- The moving plate of a spring-closed holding brake. Springs push it against a friction disc, and a magnet pulls it back 0.2 mm.
- Datum: the shaft axis, angles from one ray.
- Magnet poles: one ring from 26 to 44 mm across, one from 64.6 to 82.
- Six springs, 456 N in all, press 36.7 from the axis, at 15° and every 60° on.
- The friction ring is 58 to 68 across.
- Three steel spacers, 6.3 across, stand 37.6 from the axis at 45°, 165° and 285°. They guide the plate and take its torque, up to 5.8 N m.
- A 22 mm shaft turns through it; the housing's bore is 92.
- 20,000 a year.

The plate has to carry flux and rub on a lining, so it is mild steel S235, blanked, with both faces ground because the whole gap is only 0.2 mm.

Flux from the inner pole, π × (22² − 13²) = 990 mm², must cross the plate at a radius of 22 mm. At 6 mm thick it finds 2π × 22 × 6 = 829 mm² there, so the plate runs only a fifth denser than the pole. A thinner one would choke the pull. The outside is 84 mm and covers the outer pole; the 26 mm bore leaves 2 mm round the shaft.

Three notches 6.5 mm wide slide on the spacers with 0.1 mm a side. They are open to the rim and end 34.05 mm from the axis, just outside the friction ring, so the lining keeps its full face. At 5.8 N m each spacer takes 5.8 / 0.0376 / 3 = 51 N.

CAD program (build123d, mm):

```python
"""Brake armature. Three open notches slide on the spacers."""

from build123d import *

BRAKE_BORE = 26
SPACER_ANGLE = 45
ARMATURE_T = 6
SPACER_AT = 37.6
GUIDE_W, GUIDE_RUN_OUT = 6.5, 0.3
PLATE_D = 84

with BuildPart() as armature:
    with BuildSketch():
        Circle(PLATE_D / 2)
        with PolarLocations(SPACER_AT - GUIDE_RUN_OUT + GUIDE_W / 2, 3, SPACER_ANGLE):
            SlotCenterToCenter(GUIDE_W, GUIDE_W, mode=Mode.SUBTRACT)
        Circle(BRAKE_BORE / 2, mode=Mode.SUBTRACT)
    extrude(amount=ARMATURE_T)

result = armature.part
```
